A drone's motor mount is clamped on the end of its arm. This is the clamp's upper half. Datum: the rotor's axis where it meets the tube's; x outward, z up.
- Carbon tube, 35 mm outside, along x; it ends against the mount's wall at x −44.
- Lower half: from x −83 to the wall, with M3 threads at x −75 and −53, y ±21.3. The halves stay 0.4 mm apart when tight.
- A hole in the tube at x −64, on top, takes an M3 screw that fixes the motor's lean and keeps the mount on if the clamp slips.
- Load: 129 N upward at the datum, and 3.8 N m of motor torque.
- Used outdoors, under the propeller's wash. 400 pieces a year.

The clamp's section is the same all along, so I mill it from the end of a 7075 block and face it to length. It runs from x −83 to −45 and stays 1 mm off the mount's wall.

Thrust tips the mount about the cap's outer end. The two inner screws, 30 mm away, then share 129 × 45 / 30 = 194 N, which is little for M3. Stiffness and grip matter more: the arch is 42 mm outside, 3.5 mm thick over the tube, and blends into ears 51 mm wide.

Scallops 6.5 mm wide give the screw heads flat seats at z 5. A sunk seat on the crown, at z 20.7, brings a short M3 screw down into the tube's wall. Its thread is in the cap, so the lean does not depend on friction.

Bare 7075 corrodes where it touches carbon in the wet, so the cap is anodised black and sealed after milling and tapping, in the bore too, where the layer keeps the metal off the tube. The crown screw's M3 thread is drawn as a plain 3 mm hole; it is drilled 2.5 mm and tapped.

CAD program (build123d, mm):

```python
"""Mount cap, of 7075 anodised black all over."""

import math
from build123d import *

def sin(degrees):
    return math.sin(math.radians(degrees))


def cos(degrees):
    return math.cos(math.radians(degrees))


def polar(r, angle):
    return r * cos(angle), r * sin(angle)


CLEAR = {2.5: 2.9, 3: 3.4, 4: 4.5, 5: 5.5}  # clearance holes
ARM_TUBE = (35, 31)
CLAMP_GAP = 0.4  # between the halves of a split clamp
SADDLE_END_X = -83
CAP_X = -45
SADDLE_W = 51
CAP_D, CAP_EAR, CAP_SEAT, SCALLOP_W = 42, 6, 5, 6.5
CLOCK_X, CLOCK_SEAT = (SADDLE_END_X + CAP_X) / 2, 20.7  # a screw through the cap into the tube holds the cant, and keeps the mount on
CAP_SCREWS = [(x, y) for x in (-75, -53) for y in (-21.3, 21.3)]
BOTTOM = (Align.CENTER, Align.CENTER, Align.MIN)


def tangent(r, x, y, way):
    """Where a line from (x, y) touches a circle about the origin, going round it that way (1 or -1)."""
    return polar(r, math.degrees(math.atan2(y, x) + way * math.acos(r / math.hypot(x, y))))


def clamp_section(d, ear, side, x):
    """The upper (1) or lower (-1) half of the clamp on the tube's end."""
    y, z = tangent(d / 2, SADDLE_W / 2, ear, 1)
    with BuildSketch(Plane.YZ.offset(x)) as section:
        Circle(d / 2)
        Polygon((SADDLE_W / 2, -ear), (SADDLE_W / 2, ear), (y, z), (-y, z), (-SADDLE_W / 2, ear), (-SADDLE_W / 2, -ear), (-y, -z), (y, -z), align=None)
        with Locations((0, side * (CLAMP_GAP + SADDLE_W) / 2)):
            Rectangle(2 * SADDLE_W, SADDLE_W, mode=Mode.INTERSECT)
    return section.sketch


with BuildPart() as cap:
    extrude(clamp_section(CAP_D, CAP_EAR, 1, SADDLE_END_X), amount=CAP_X - SADDLE_END_X, dir=(1, 0, 0))
    Cylinder(ARM_TUBE[0] / 2, -2 * SADDLE_END_X, rotation=(0, 90, 0), mode=Mode.SUBTRACT)
    with BuildSketch(Plane.XY.offset(CAP_SEAT)):  # scallops for the screw heads
        for x, y in CAP_SCREWS:
            with Locations((x, y + math.copysign(SCALLOP_W, y))):
                SlotCenterToCenter(2 * SCALLOP_W, SCALLOP_W, rotation=90)
    extrude(amount=CAP_D, mode=Mode.SUBTRACT)
    with Locations(*[(x, y, CAP_SEAT) for x, y in CAP_SCREWS]):
        Hole(CLEAR[3] / 2)
    with Locations((CLOCK_X, 0, CLOCK_SEAT)):
        Cylinder(SCALLOP_W / 2, CAP_D, align=BOTTOM, mode=Mode.SUBTRACT)
        Hole(3 / 2)  # M3 thread, drawn plain: drill 2.5 and tap

result = cap.part
```
